- Closes the elbow end of an open pocket in a robot's upper arm, over insulated motor and signal cables.
- Datum: the elbow's axis on the pocket's flat rim; x away from the shoulder, y across, heights outward from the rim.
- Rim: about 7.5 mm wide. Its outer edge runs from y = -69 to 68 at the elbow and from -83 to 27 at x = -150, and rounds off at about x = 67.
- M4 threads in the arm, 9 mm deep, at (61, 8), (-69, 24), (-127, 8) and (-80, -66). Each stands on a 12 mm boss level with the rim.
- Neighbour: a second cover, 16 mm high, ends at x = -150.25.
- The cables stay below the rim.
- No load but its own weight, on an arm that swings at up to 250 mm/s beside people: no sharp edges, no standing screw heads.
- 100 a year, painted to match the arm.

The rim follows a free curve and the edges must be round, which suits printing in PA12. At 100 a year an injection mould wouldn't pay.

The cover is a shell with 3 mm walls, 11 mm high. Its skin starts within a fraction of a millimetre of the rim's outer edge, rises steeply and then rolls over into a flat top, without a sharp edge. Toward the neighbouring cover it ends in a flat wall at x = -149.75, which leaves a 0.5 mm seam.

Each M4 screw goes down a round boss, 11.5 mm across, that stands on the arm's own boss. Only 3 mm of plastic lies under the head, and the 8 mm counterbore sinks the 4 mm head into the cover. The screw at the rounded end is the exception: the skin falls away there, and the outer edge of such a head would stand about 3 mm out of it. That would break the rule on standing heads, so this one screw is an M4 x 10 button head (ISO 7380): its head, 2.2 mm high and 7.6 mm across, fits the same counterbore and ends about level with the skin. The counterbore's outer lip is only about 0.2 mm high and as thin there, so it is sanded round before painting. An M4 x 10 screw has 7 mm of thread in the arm.

The model, in build123d:

```python
"""Far elbow cover. x runs from the shoulder's axis, so the elbow's axis is at x = 425; z runs from the arm's middle, so the rim is at z = 112."""

import math
from functools import cache
from typing import NamedTuple
from build123d import *

HERE = Location()
PITCH = {3: 0.5, 4: 0.7, 5: 0.8, 6: 1, 8: 1.25, 10: 1.5}
CLEAR = {3: 3.4, 4: 4.5, 5: 5.5, 6: 6.6, 8: 9, 10: 11}
CAP_HEAD = {3: 5.5, 4: 7, 5: 8.5, 6: 10, 8: 13, 10: 16}
LEAD_IN = 0.5
COVER_WALL = 3


class Holes(NamedTuple):
    """Holes with their mouths at places, Z out of the metal. kind: through, countersunk through, blind, spotted (flat at the bottom), tapped, tapped through, reamed or reamed through."""
    places: list
    d: float
    depth: float
    kind: str = "through"
    sink: tuple = ()  # counterbore or countersink: diameter, depth


class Bore(NamedTuple):
    """A stepped bore: (diameter, depth) from the mouth inward, the widest first. cored: the opening that is there before."""
    place: Location
    steps: list
    cored: float = 0


class Pocket(NamedTuple):
    """Metal cleared from the floor at place up to height. Without a corner radius it is an open face. islands: (x, y, diameter)."""
    place: Location
    outline: list
    height: float
    radius: float = 0
    islands: tuple = ()


class Chamfer(NamedTuple):
    """The lead-in round the end of a milled spigot, Z out of its end face."""
    place: Location
    d: float
    size: float = 1


def facing(origin, normal, across=None):
    """A place on a face, Z along its normal."""
    return Location(Plane(origin, x_dir=across or ((0, 1, 0) if normal[0] else (1, 0, 0)), z_dir=normal))


def on(z, points, side=1):
    """Places on a level face that looks up (1) or down (-1)."""
    return [facing((x, y, z), (0, 0, side)) for x, y in points]


def span(x0, x1, y0, y1):
    return [(x0, y0), (x1, y0), (x1, y1), (x0, y1)]


def lifted(places, height):
    return [p * Pos(0, 0, height) for p in places]


def outlined(points, radius=0):
    """A face inside straight lines through (x, y) or (x, y, corner radius)."""
    corners, arcs = [Vector(p[0], p[1]) for p in points], []
    for k, b in enumerate(corners):
        r = points[k][2] if len(points[k]) > 2 else radius
        back, ahead = (corners[k - 1] - b).normalized(), (corners[(k + 1) % len(corners)] - b).normalized()
        half = math.radians(back.get_angle(ahead)) / 2
        arcs.append((b + back * r / math.tan(half), b + (back + ahead).normalized() * (r / math.sin(half) - r), b + ahead * r / math.tan(half)) if r else (b,))
    edges = []
    for k, arc in enumerate(arcs):
        if (arc[0] - arcs[k - 1][-1]).length > 1e-6:
            edges.append(Edge.make_line(arcs[k - 1][-1], arc[0]))
        if len(arc) > 1:
            edges.append(Edge.make_three_point_arc(*arc))
    face = Face(Wire(edges))
    return face if face.normal_at().Z > 0 else -face


def slab(points, z0, z1, radius=0, place=HERE):
    return Solid.extrude(outlined(points, radius).moved(Pos(0, 0, z0)), (0, 0, z1 - z0)).moved(place)


def lathed(profile, place=HERE):
    """A body of revolution about Z through (r, z) or (r, z, corner radius)."""
    return Solid.revolve(outlined(profile).moved(Rot(90, 0, 0)), 360, Axis.Z).moved(place)


def rod(d, z0, z1, place=HERE):
    return Solid.make_cylinder(d / 2, abs(z1 - z0), Plane.XY.offset(min(z0, z1))).moved(place)


def cutters(feature):
    """The solids that a machined feature takes away."""
    if isinstance(feature, Pocket):
        tool = slab(feature.outline, 0, feature.height, feature.radius)
        for x, y, d in feature.islands:
            tool = tool - rod(d, -1, feature.height + 1, Pos(x, y))
        return [tool.moved(feature.place)]
    if isinstance(feature, Bore):
        first = feature.steps[0][0] / 2
        profile, top = [(0, 0), (first + LEAD_IN, 0)], -LEAD_IN
        for d, depth in feature.steps:
            profile += [(d / 2, top), (d / 2, -depth)]
            top = -depth
        return [lathed(profile + [(0, top)], feature.place)]
    r, profile = feature.d / 2, [(0, 0)]
    if isinstance(feature, Chamfer):
        return [lathed([(r - feature.size - 1, 1), (r + 1, -feature.size - 1), (r + 1, 1)], feature.place)]
    if "countersunk" in feature.kind:
        profile += [(feature.sink[0] / 2, 0), (r, -feature.sink[1])]
    else:
        profile += [(feature.sink[0] / 2, 0), (feature.sink[0] / 2, -feature.sink[1]), (r, -feature.sink[1])] if feature.sink else [(r, 0)]
    profile.append((r, -feature.depth))
    if feature.kind == "tapped":  # the core hole runs two pitches past the thread
        core = r - PITCH[feature.d] / 2
        profile += [(core, -feature.depth), (core, -feature.depth - 2 * PITCH[feature.d])]
    tool = lathed(profile + [(0, profile[-1][1])])
    return [tool.moved(p) for p in feature.places]


def machine(features):
    """Cuts faces, bores and holes into the part that is being built."""
    for kinds in ((Pocket,), (Bore, Holes, Chamfer)):
        if tools := [tool for feature in features if isinstance(feature, kinds) for tool in cutters(feature)]:
            add(tools, mode=Mode.SUBTRACT)


def contour(outline, share, inset, z):
    """The smooth curve through a link's outline (x, y, inset of its edge), drawn in by inset and by a share of that edge: four poles a span."""
    points, count = [], len(outline)
    for a, b, c in zip(outline[-1:] + outline, outline, outline[1:] + outline[:1]):
        along = ((Vector(b[:2]) - Vector(a[:2])).normalized() + (Vector(c[:2]) - Vector(b[:2])).normalized()).normalized()
        points.append(Vector(b[0], b[1], z) + Vector(-along.Y, along.X) * (inset + share * max(b[2] - inset, 2)))
    steps = [math.dist(a[:2], b[:2]) for a, b in zip(outline, outline[1:] + outline[:1])]
    rates = [(b - a) / step for a, b, step in zip(points, points[1:] + points[:1], steps)]
    slopes = [(rates[k - 1] * steps[k] + rates[k] * steps[k - 1]) / (steps[k - 1] + steps[k]) for k in range(count)]
    slopes = [slope / (0.5 + 0.5 * rates[k - 1].normalized().dot(rates[k].normalized())) ** 0.75 for k, slope in enumerate(slopes)]
    return [[points[k - 1], points[k - 1] + slopes[k - 1] * steps[k - 1] / 3, points[k] - slopes[k] * steps[k - 1] / 3, points[k]] for k in range(count)]


def stacked(outline, bands, inset=0):
    """A smooth solid with two flat faces, lofted through an outline. Each band lists its poles as (z, share of the edge's inset)."""
    faces = [Face.make_bezier_surface(list(spans)) for band in bands for spans in zip(*(contour(outline, share, inset, z) for z, share in band))]
    faces += [Face(Wire([Edge.make_bezier(*poles) for poles in contour(outline, share, inset, z)])) for z, share in (bands[0][0], bands[-1][-1])]
    return Solid(Shell(faces)).fix()


CHEEK_OUTLINE = [(-92, -3, 30), (-80, -47, 30), (-44, -82, 30), (10, -94, 30), (90, -94, 30), (170, -94, 29), (258, -91, 27), (350, -82, 26), (425, -75, 26), (470, -59, 26), (496, -19, 26),
                 (496, 21, 26), (474, 55, 26), (435, 74, 26), (388, 70, 26), (320, 45, 26), (255, 30, 26), (200, 29, 27), (140, 40, 29), (72, 66, 30), (10, 89, 30), (-42, 82, 30), (-79, 45, 30)]
CHEEK_OUT = 112
COVER_SPLIT = 275  # the step in the cover is a seam, so that each half fits the printer
COVER_LEVELS = {"lower": [(CHEEK_OUT, 0.25), (120, 0.34), (127, 0.6), (128, 1)], "upper": [(CHEEK_OUT, 0.25), (117, 0.32), (122, 0.6), (123, 1)]}
COVER_SCREWS = {"lower": [(-74, 11), (87, 25), (74, -56), (258, 14), (261, -76)], "upper": [(486, 8), (356, 24), (298, 8), (345, -66)]}  # the first upper screw, at the rounded end, has a button head: a cap head would stand out of the skin
COVER_GRIP = 3


def cover(skin, room, places, screw=4):
    """A shell with a sunk screw boss at each place on its seat."""
    with BuildPart() as hollow:
        add(room)
        add([rod(CAP_HEAD[screw] + 4.5, -2, 60, p) for p in places], mode=Mode.SUBTRACT)
    with BuildPart() as part:
        add(skin)
        add(hollow.part, mode=Mode.SUBTRACT)
        machine([Holes(lifted(places, 60), CLEAR[screw], 61, sink=(CAP_HEAD[screw] + 1, 60 - COVER_GRIP))])
    return part.part


@cache
def cheek_cover(which):
    levels = COVER_LEVELS[which]
    reach = (lambda wall: (-200, COVER_SPLIT - 0.25 - wall)) if which == "lower" else (lambda wall: (COVER_SPLIT + 0.25 + wall, 600))
    top = levels[-1][0]
    inside = [(CHEEK_OUT - 1 + (z - CHEEK_OUT) * (top - COVER_WALL - CHEEK_OUT + 1) / (top - CHEEK_OUT), share) for z, share in levels]
    skin = stacked(CHEEK_OUTLINE, [levels]) & slab(span(*reach(0), -200, 200), 0, 200)
    room = stacked(CHEEK_OUTLINE, [inside], COVER_WALL + 1) & slab(span(*reach(COVER_WALL), -200, 200), 0, 200)
    return cover(skin, room, on(CHEEK_OUT, COVER_SCREWS[which]))


result = cheek_cover('upper')
```
